Please design the rod that lifts and lowers the wedge of a motor-driven gate valve. It rises 60 mm and must not turn. All heights are above the pipe axis, with the valve shut.

- **Wedge:** a T-slot with its floor at 35 mm, 25 mm wide and 8.5 mm high. Above it is a 12.5 mm slot up to the wedge's top at 57.5 mm.
- **Upper stop:** a 45° conical seat in the bonnet, 23 mm across at its lower edge, at 132.7 mm. It narrows to an 18.5 mm hole.
- **Packing:** graphite rings of 18 mm bore, from 142.7 to 162.7 mm.
- **Drive nut:** Tr18 × 4 left-hand, threaded from 239.7 to 275.7 mm.
- **Actuator:** foot at 303.7 mm, hollow for another 100 mm.

A stall gives 22 kN either way, with 32 N·m of thread torque. The lower half stands in water or steam up to 180 °C. We build 2,000 valves a year, one rod in each.

The thinnest section decides the material. The thread relief is 13.4 mm across, so 22 kN gives 156 MPa of tension and 32 N·m adds 68 MPa of shear, about 195 MPa combined. Type 304 yields at 205, so I turn the stem from 17-4PH bar.

The foot is a 24 × 8 mm round head. Above it two flats leave a tang 12 mm wide, which lies in the wedge's slot and stops the stem from turning. The stem then returns to 24 mm, up to a 45° cone placed to meet the bonnet's seat at exactly 60 mm of lift.

Over the stroke the packing touches the stem from 48 to 128 mm above its foot. The plain 18 mm shank runs from 40 to 135 mm and is ground there, so the thread never reaches the rings.

The thread starts at 151 mm, after the relief, which lets the tool run out. At 265 mm overall the stem fills the nut's thread when shut and rises 56 mm into the actuator.

CAD program (CadQuery, mm):

```python
"""Stem. Heights run up from its foot, which is 35 mm above the pipe axis with the valve shut."""

import math
import cadquery as cq

FLANGE_D = 165
EDGE = 0.5  # chamfer of turned edges
BODY_TOP = 108
JOINT_GAP = 1.7
ROOF = 23
BACKSEAT_D = 23
SLOT_Z = 35
STEM_D, STEM_L, PITCH, FLANK = 18, 265, 4, 15
CREST_PLAY, BACKLASH = 0.25, 0.2
ROOT_D = STEM_D - PITCH - 2 * CREST_PLAY
RELIEF_Z, THREAD_Z, RELIEF_D = 140, 151, 13.4
HEAD_D, HEAD_H, TANG_W, TANG_H = 24, 8, 12, 16
STROKE = 60  # 15 turns from seat to backseat; the bore is clear from 57.5
AXIS_LEVEL = FLANGE_D / 2
BONNET_LEVEL = AXIS_LEVEL + BODY_TOP + JOINT_GAP
STEM_LEVEL = AXIS_LEVEL + SLOT_Z
CONE_Z = BONNET_LEVEL + ROOF - (HEAD_D - BACKSEAT_D) / 2 - STROKE - STEM_LEVEL  # the stem's cone meets the backseat at full lift


def thread_turn(floor_r, mouth_r, width):
    """One left-hand turn of a trapezoidal groove that is width wide at the pitch diameter."""
    pitch_r, slope = STEM_D / 2 - PITCH / 4, math.tan(math.radians(FLANK))
    floor, mouth = width / 2 - abs(floor_r - pitch_r) * slope, width / 2 + abs(mouth_r - pitch_r) * slope
    helix = cq.Wire.makeHelix(PITCH, PITCH, pitch_r, lefthand=True)
    return (
        cq.Workplane("XZ")
        .polyline([(floor_r, -floor), (mouth_r, -mouth), (mouth_r, mouth), (floor_r, floor)])
        .close()
        .sweep(helix, isFrenet=True)
    )


r, relief = STEM_D / 2, RELIEF_D / 2
ramp = r - relief
groove = thread_turn(ROOT_D / 2, r + CREST_PLAY, PITCH / 2 + BACKLASH)
stem = (
    cq.Workplane("YZ")
    .polyline([(0, 0), (HEAD_D / 2 - EDGE, 0), (HEAD_D / 2, EDGE), (HEAD_D / 2, CONE_Z), (r, CONE_Z + HEAD_D / 2 - r),
               (r, RELIEF_Z - 2 * ramp), (relief, RELIEF_Z), (relief, THREAD_Z - ramp), (r, THREAD_Z),
               (r, STEM_L - ramp), (relief, STEM_L), (0, STEM_L)])
    .close()
    .revolve(360, (0, 0, 0), (0, 1, 0))
)
# the tang keeps the stem from turning
flats = (
    cq.Workplane("XY", origin=(0, 0, HEAD_H))
    .rarray(1, TANG_W + HEAD_D, 1, 2)
    .rect(HEAD_D, HEAD_D)
    .extrude(TANG_H)
)
stem = stem.cut(flats)
for z in range(THREAD_Z - PITCH, STEM_L + PITCH, PITCH):
    stem = stem.cut(groove.translate((0, 0, z)), clean=False)

result = stem
```
